Both ends of a suspension spring need a seat that centres the spring on a 7.94 mm steel rod, and one part should serve at either end, which makes 8,000 a year. The spring is 19 mm outside and 13.4 mm inside, and presses with up to 365 N; the upper seat backs on a 22 mm steel washer, while the lower one stands on a milled steel track 15.9 mm wide, with a slot 9.5 mm wide and 19 mm long down its middle for the rod. As the suspension works, the rod tilts up to 7 degrees to the track and carries the lower seat up to 5 mm along it, without grease and among floor dust.

The lower seat is a sliding bearing as well as a spring seat, so I choose acetal, which runs dry on steel. At 8,000 a year it is moulded.

A flange 22 mm across and 3 mm thick bridges the slot and rests on the 3.2 mm of track on each side. That is about 110 mm², so 365 N gives some 3.3 MPa, a light load for acetal.

A spigot 13 mm across and 5 mm high enters the spring with 0.2 mm to spare all round. The bore is 8.5 mm at the sliding face, which keeps the cup centred on the rod, then flares to 10 mm at the spigot's mouth. Over the cup's height of 8 mm a tilt of 7 degrees moves the rod by 1 mm, and the flare leaves room for that. The flare and the drafted outside also let the part leave the mould.

The model, in FreeCAD:

```python
"""Spring cup. Seats an end of the spring and centres it on the rod. The lower one slides on the milled steel track; its bore flares so that the rod can lean."""

import math
import FreeCAD as App
import Part
from FreeCAD import Vector

DRAFT = 1
LEAD_IN = 0.5
SPRING_D = 19
SPRING_WIRE = 2.8
CUP_D, CUP_T, CUP_SPIGOT, CUP_PLAY, CUP_BORE, CUP_MOUTH = 22, 3, 5, 0.4, 8.5, 10


def tan(angle):
    return math.tan(math.radians(angle))


def rounded(points):
    """A polygon of (x, z) or (x, z, corner radius), counter-clockwise."""
    corners = [Vector(p[0], 0, p[1]) for p in points]
    starts, ends, arcs = [], [], []
    for i, corner in enumerate(corners):
        start = end = corner
        arc = None
        if len(points[i]) == 3:
            r = points[i][2]
            back = (corners[i - 1] - corner).normalize()
            ahead = (corners[(i + 1) % len(corners)] - corner).normalize()
            half = back.getAngle(ahead) / 2
            start = corner + back * (r / math.tan(half))
            end = corner + ahead * (r / math.tan(half))
            middle = corner + (back + ahead).normalize() * (r / math.sin(half) - r)
            arc = Part.Arc(start, middle, end).toShape()
        starts.append(start)
        ends.append(end)
        arcs.append(arc)
    edges = []
    for i in range(len(corners)):
        if arcs[i]:
            edges.append(arcs[i])
        edges.append(Part.LineSegment(ends[i], starts[(i + 1) % len(corners)]).toShape())
    return Part.Face(Part.Wire(edges))


spigot, top = (SPRING_D - CUP_PLAY) / 2 - SPRING_WIRE, CUP_T + CUP_SPIGOT
profile = rounded([(CUP_BORE / 2, 0), (CUP_D / 2, 0), (CUP_D / 2 - CUP_T * tan(DRAFT), CUP_T), (spigot, CUP_T, 0.2), (spigot - CUP_SPIGOT * tan(2 * DRAFT), top, LEAD_IN),
                   (CUP_MOUTH / 2, top), (CUP_BORE / 2 + 0.05, CUP_T - 1)])
cup = profile.revolve(Vector(0, 0, 0), Vector(0, 0, 1), 360)

result = cup
Part.show(result)
```
